This is the fixed body of a small piezo stage, within 46 x 34 x 14 mm; 400 are needed a year. Measured from the front face, centre line and underside, it holds two 2.98 mm shafts at ±11 mm, 8 mm up, and between them a 4.98 mm stack anchor whose collar bears at 4 mm. A 2.97 mm rod on that axis ends at 39.4 mm and needs a soft cast support. A 30 mm wide carriage with 15 mm long stops travels 18.5 mm, its underside 4 mm up and top 12.5 mm. A 3.98 mm socket body sits 3 mm up; two leads drop at 3.4 mm to its tails, soldered from below. Centred at 20.5 mm, the base takes M3 on a 20 mm square, plus M2.5 screws and 1.5 H7 dowels at 10 mm pitch. The rear takes M2.5 at 6 mm and dowels at 2 mm up, both 10 mm apart. Carriage loads reach 30 N or 0.5 N·m.

A floor with two end walls leaves the sides open for the full-width carriage and for the cutter. I mill it from 6061-T6 and anodise it with the bores masked. The walls are 4 and 2.5 mm thick; with 15 mm stops and 18.5 mm of travel that makes 40 mm. They end 12 mm up, 0.5 mm below the carriage top.

Both walls are reamed in one set-up. One shaft gets 3.0 mm bores and sets the line. The other gets 3.1 mm, so it can float 0.06 mm each way before epoxy enters through 0.8 mm holes above it. The rod passes a 3.1 mm land, 0.5 mm long, which dams the resin cast into a 3.5 mm recess.

The floor is 3.5 mm thick, which limits the screws to that depth. A 6 mm square well, open below, reaches 1 mm into the front wall for the leads and the iron. Its 1.5 mm corners suit a 3 mm cutter.

The part in CadQuery (millimetres):

```python
"""Frame."""

import cadquery as cq

LENGTH, WIDTH, HEIGHT = 40, 30, 12
FRONT_T, REAR_T, FLOOR_T = 4, 2.5, 3.5
CORNER_R, EDGE = 0.4, 0.2
AXIS_Z, SHAFT_Y = 8, 11
MASTER_BORE, FLOAT_BORE = 3, 3.1  # the far shaft sets the line; the near one is bonded where the carriage puts it
GLUE_HOLE = 0.8
PIN_HOLE, PIN_DEPTH, PIN_Z = 1, 2, (5.5, 10)
ANCHOR_BORE, ROD_BORE = 5, FLOAT_BORE  # reamed in one set-up with the shaft bores; the rod floats until bonded
SOCKET_BORE, SOCKET_Z = 4, 3
WELL_W, WELL_R, WELL_X, WELL_DEPTH = 6, 1.5, 6, 7.2  # takes the leads, and the soldering iron from below
MID_X, BASE_PITCH, PITCH = 20.5, 20, 10
BASE_THREAD, MOUNT_THREAD = 3, 2.5
DOWEL_D = 1.5
DOWEL_DEPTH = 3
BOLT_HOLE, BOLT_CBORE, BOLT_CBORE_DEPTH = 2.9, 5, 2.5  # for ISO 4762 M2.5
REAR_THREAD_Z, REAR_DOWEL_Z = 6, 2
THREAD_AT = [(-PITCH / 2, PITCH / 2), (PITCH / 2, -PITCH / 2)]
BOLT_AT = [(x, -y) for x, y in THREAD_AT]
BUSH_D = 3.5
BUSH_DEPTH = 2
WALLS = [(FRONT_T / 2, FRONT_T), (LENGTH - REAR_T / 2, REAR_T)]  # middle, thickness


def across(x, way):
    """A workplane square to the travel, whose coordinates are (way * y, z)."""
    return cq.Workplane(cq.Plane(origin=(x, 0, 0), xDir=(0, way, 0), normal=(way, 0, 0)))


def rounded_block(x, length, width, height, radius):
    """A block standing on z = 0 about (x, 0), with rounded upright edges."""
    return (
        cq.Workplane("XY", origin=(x, 0, 0))
        .box(length, width, height, centered=(True, True, False))
        .edges("|Z")
        .fillet(radius)
    )


frame = rounded_block(LENGTH / 2, LENGTH, WIDTH, FLOOR_T, CORNER_R)
for x, thickness in WALLS:
    frame = frame.union(rounded_block(x, thickness, WIDTH, HEIGHT, CORNER_R))
frame = frame.faces("<Z or >Z").edges().chamfer(EDGE)

# Front wall; the shaft bores run on through the rear wall
frame = frame.copyWorkplane(across(0, -1))
for y, z, d, depth in [(SHAFT_Y, AXIS_Z, MASTER_BORE, LENGTH), (-SHAFT_Y, AXIS_Z, FLOAT_BORE, LENGTH),
                       (0, AXIS_Z, ANCHOR_BORE, FRONT_T), (0, SOCKET_Z, SOCKET_BORE, WELL_X)]:
    frame = frame.pushPoints([(-y, z)]).hole(d, depth)

# Rear wall
frame = (
    frame.copyWorkplane(across(LENGTH, 1))
    .pushPoints([(0, AXIS_Z)])
    .cboreHole(ROD_BORE, BUSH_D, BUSH_DEPTH, REAR_T)
)
for z, d, depth in [(PIN_Z[1], PIN_HOLE, REAR_T), (REAR_THREAD_Z, MOUNT_THREAD, REAR_T),
                    (REAR_DOWEL_Z, DOWEL_D, DOWEL_DEPTH)]:
    frame = frame.pushPoints([(-PITCH / 2, z), (PITCH / 2, z)]).hole(d, depth)

# Glue holes over the near shaft, and pin holes in the near side
frame = (
    frame.copyWorkplane(cq.Workplane("XY", origin=(0, 0, HEIGHT)))
    .pushPoints([(x, -SHAFT_Y) for x, _ in WALLS])
    .hole(GLUE_HOLE, HEIGHT - AXIS_Z)
    .copyWorkplane(cq.Workplane("XZ", origin=(0, -WIDTH / 2, 0)))
    .pushPoints([(x, z) for x, _ in WALLS for z in PIN_Z])
    .hole(PIN_HOLE, PIN_DEPTH)
)

# Floor
frame = (
    frame.copyWorkplane(cq.Workplane("XY", origin=(MID_X, 0, FLOOR_T)))
    .rarray(BASE_PITCH, BASE_PITCH, 2, 2)
    .hole(BASE_THREAD)
    .pushPoints(THREAD_AT)
    .hole(MOUNT_THREAD)
    .pushPoints(BOLT_AT)
    .cboreHole(BOLT_HOLE, BOLT_CBORE, BOLT_CBORE_DEPTH)
    .pushPoints([(-PITCH / 2, 0), (PITCH / 2, 0)])
    .hole(DOWEL_D)
    .cut(rounded_block(WELL_X, WELL_W, WELL_W, WELL_DEPTH, WELL_R))
)

result = frame
```
